- Carries a downward-looking height sensor under the floor of a small aircraft, midway between the two sills.
- Ends: each is held by one M6 screw from below, in a nut on a tab 50 × 30 mm. The nuts are 1,015.6 mm apart. The tabs are welded to different sills, so their places vary by some tenths.
- Sensor: 0.38 kg, with a foot 28 mm (fore and aft) × 80 mm × 16 mm deep, and two M5 threads 60 mm apart across the craft. Below the foot its body widens to 150 × 90 mm.
- Above: battery cases, 4.8 mm over the tabs' undersides, with screw heads that stand 2.8 mm down.
- Load: landings at 2.5 g.
- Outdoors, in spray from the wheels.
- Five a year.

The load is tiny and the span is long, so stiffness decides. A flat strip 44 mm wide in 1.9 mm sheet has 25 mm⁴ and would sag by more than 40 mm under the sensor. Folding two flanges down gives about 2,900 mm⁴, and the sag drops to 0.4 mm.

The flanges point down because there is no room above. They hang 14 mm under the web, and the sensor's 16 mm foot sits between them, so its wide body clears their edges by 2 mm. The web is flat over 34.5 mm between the bends, enough for the 28 mm foot.

The flanges stop level with the end screws, and the web runs on flat under the tabs. The M6 holes are 7.4 mm, which takes up the difference between two welded sills. Laser-cut and folded 5052 needs no tool of its own, and paint keeps the spray off.

The model, in OpenSCAD:

```openscad
// Sensor bridge.

$fn = 96;

LEG_TUBE = [44.45, 4.5];
SEAM = 0.1;  // root gap beside welded plates
SKIN_T = 1.9;
M5_HOLE = 5.5;
M6_WIDE_HOLE = 7.4;  // where the mating holes lie in different pieces of the welded frame
SIDES = [-1, 1];
LEG_Y = 545;
LEDGE_W = 30;
LIDAR_HOLES = 60;
BRIDGE = [44, 14];
LUG_EDGE = 13;
LEDGE_Y = LEG_Y - LEG_TUBE[0] / 2 - SEAM - LEDGE_W / 2;
eps = 0.01;

function pair(pitch) = [for (s = SIDES) [0, s * pitch / 2]];

// A block from -depth up to top, with its two upper corners rounded.
module round_top(width, depth, top, radius) {
    hull() {
        translate([-width / 2, -depth])
            square([width, depth + top - radius]);
        for (s = SIDES)
            translate([s * (width / 2 - radius), top - radius])
                circle(r = radius);
    }
}

// The section of a bent sheet; radius is the inside one.
module folded(width, depth, thickness, radius) {
    difference() {
        round_top(width, depth, thickness, radius + thickness);
        round_top(width - 2 * thickness, depth + eps, 0, radius);
    }
}

// A folded channel along y whose web lies on z = 0; its flanges hang so deep over span, and its flat ends reach to length.
module channel(width, depth, thickness, span, length, holes) {
    radius = 1.5 * thickness;
    flat = width - 2 * (thickness + radius);
    difference() {
        union() {
            rotate([90, 0, 0])
                linear_extrude(height = span, center = true)
                    folded(width, depth, thickness, radius);
            translate([-flat / 2, -length / 2, 0])
                cube([flat, length, thickness]);
        }
        for (hole = holes, place = hole[1])
            translate([place[0], place[1], -eps])
                cylinder(d = hole[0], h = thickness + 2 * eps);
    }
}

channel(BRIDGE[0], BRIDGE[1], SKIN_T, 2 * LEDGE_Y, 2 * (LEDGE_Y + LUG_EDGE), [
    [M6_WIDE_HOLE, pair(2 * (LEDGE_Y + SEAM))],
    [M5_HOLE, pair(LIDAR_HOLES)],
]);
```
